Half of a gantry workstation's table top; the other half meets it at x = 0. Datum: middle of the table, x right, y to the rear. Two per machine, 40 a year.

- Frame: 2,800 x 2,570 mm. Tubes 60 wide lie under x = 0, 700, 1,370 and y = 0, ±1,255.
- M10 frame threads: x = 22 at y = 0, ±1,255; x = 700 at 0, ±627.5, ±1,255; (1,370, ±627.5); (1,378, ±1,255).
- Posts 60 square at (1,370, 0 and ±1,000), already welded on, with caps 136 x 165 on top.
- Tray supports, M8: x = 80, 680, 840 at y = ±830, ±1,088; x = 1,120, 1,378 at y = ±495, ±655. Each support is 220 wide and may press with 2,000 N, those at the sides at x = 1,145.
- Locating pins with 14 mm spigots at (±800, -1,025).
- Left half only: terminal box, M6 at (-1,000, -698 and -1,022); sensor, M3 at (-986, -396), its 16 mm cable bush at (-955, -400).
- Both halves together under 450 kg.

The weight limit points to aluminium: at 20 mm the two halves weigh about 384 kg. The worst support bears on the plate 195 mm from one tube in a span of 610. Taken as a strip 220 wide, 2,000 N gives 18 MPa and 0.7 mm of sag.

The outline is laser cut. The holes are then drilled, countersunk, reamed and tapped in a jig, and the plate is powder coated with its threads and pin seats plugged, since the coat would close them. Countersinks of 22.4 mm keep the twelve frame screws flush. The 20 mm thickness also gives the M8 threads their length.

Every hole pattern is laid out so that the same plate, turned half round, is the left half. That costs a second pin seat and a few unused holes, and saves a second part and jig.

The notches are 95 deep and 150 wide, 35 mm clear of a post's inner face and 45 at its sides. The caps are wider than the notches, so the half comes down further in and slides outward beneath them.

The part in build123d (millimetres):

```python
"""Deck half. The right half; turned about, it is the left one."""

import math
from build123d import *

UP = (0, 0, 1)
RIGHT = (1, 0, 0)
BACK = (0, 1, 0)
BOTH = (-1, 1)
CLEAR = {3: 3.4, 4: 4.5, 5: 5.5, 6: 6.6, 8: 9, 10: 11}
LEAD_IN = 0.5
TABLE_X = 2800
TABLE_Y = 2570
DECK_T = 20
DECK_GAP = 1
TUBE = 60
LEG_X, LEG_Y = (TABLE_X - TUBE) / 2, (TABLE_Y - TUBE) / 2
JOIST_X = 700  # cross members under the deck
DECK_SCREWS_X, DECK_SINK = (22, JOIST_X, 1378), 22.4  # for an ISO 10642 M10 head
POSTS_Y = (-1000, 0, 1000)
NOTCH_X, NOTCH_Y = 95, 150
BLOCKS_X, BLOCK_END_Y, SIDE_BLOCK_Y = (-760, 0, 760), 1110, 575
BLOCK_SCREWS = [(x, s * 80) for x in (22, 280) for s in BOTH]  # from the block's outer end
PIN_AT = (85, 40)
PIN_X, PIN_Y = BLOCKS_X[2] + PIN_AT[1], PIN_AT[0] - BLOCK_END_Y
PIN_SPIGOT = 14
BASE_BOX_AT = (-1000, -860)
BASE_BOX_SCREW = 162
TRAY_SENSOR_AT, TRAY_SENSOR_HOLE = (-1000, -400), 45
LEAD_HOLE_D = 16
SWITCH_SCREW = 14


def at(point=(0, 0, 0), way=UP, x=None):
    """The place whose z runs along way."""
    return Plane(origin=point, x_dir=x or (BACK if abs(way[0]) > 0.9 else RIGHT), z_dir=way).location


def level(spots, z):
    return [(x, y, z) for x, y in spots]


def drill(points, way, d, depth):
    """Holes from the face that looks along way."""
    with Locations(*[at(p, way) for p in points]):
        Cylinder(d / 2, depth, align=(Align.CENTER, Align.CENTER, Align.MAX), mode=Mode.SUBTRACT)


def sink(points, way, d, depth, angle=90):
    with Locations(*[at(p, way) for p in points]):
        Cone(d / 2, d / 2 + depth * math.tan(math.radians(angle / 2)), depth, align=(Align.CENTER, Align.CENTER, Align.MAX), mode=Mode.SUBTRACT)


def seat(points, way, d, depth):
    """H7 bores with a lead-in."""
    drill(points, way, d, depth)
    sink(points, way, d, LEAD_IN)


def deck_screws():
    ends = [(x, s * LEG_Y) for x in DECK_SCREWS_X for s in BOTH]
    return ends + [(x, 0) for x in DECK_SCREWS_X[:2]] + [(x, s * LEG_Y / 2) for x in (JOIST_X, LEG_X) for s in BOTH]


blocks = [(x + v, s * (BLOCK_END_Y - u)) for x in BLOCKS_X for u, v in BLOCK_SCREWS for s in BOTH if x + v > 0]
blocks += [(TABLE_X / 2 - u, s * SIDE_BLOCK_Y + v) for u, v in BLOCK_SCREWS for s in BOTH]
with BuildPart() as deck:
    with BuildSketch():
        with Locations(((TABLE_X + DECK_GAP) / 4, 0)):
            RectangleRounded((TABLE_X - DECK_GAP) / 2, TABLE_Y, 2)
        with Locations(*[(TABLE_X / 2, y) for y in POSTS_Y]):
            RectangleRounded(2 * NOTCH_X, NOTCH_Y, 10, mode=Mode.SUBTRACT)
    extrude(amount=-DECK_T)
    drill(level(deck_screws(), 0), UP, CLEAR[10], DECK_T)
    sink(level(deck_screws(), 0), UP, CLEAR[10], (DECK_SINK - CLEAR[10]) / 2)
    drill(level(blocks, 0), UP, 8, DECK_T)
    seat([(PIN_X, s * PIN_Y, 0) for s in BOTH], UP, PIN_SPIGOT, DECK_T)
    drill([(-BASE_BOX_AT[0], s * BASE_BOX_SCREW - BASE_BOX_AT[1], 0) for s in BOTH], UP, 6, DECK_T)
    drill([(-TRAY_SENSOR_AT[0] - SWITCH_SCREW, -TRAY_SENSOR_AT[1] - 4, 0)], UP, 3, DECK_T)
    drill([(-TRAY_SENSOR_AT[0] - TRAY_SENSOR_HOLE, -TRAY_SENSOR_AT[1], 0)], UP, LEAD_HOLE_D, DECK_T)

result = deck.part
```
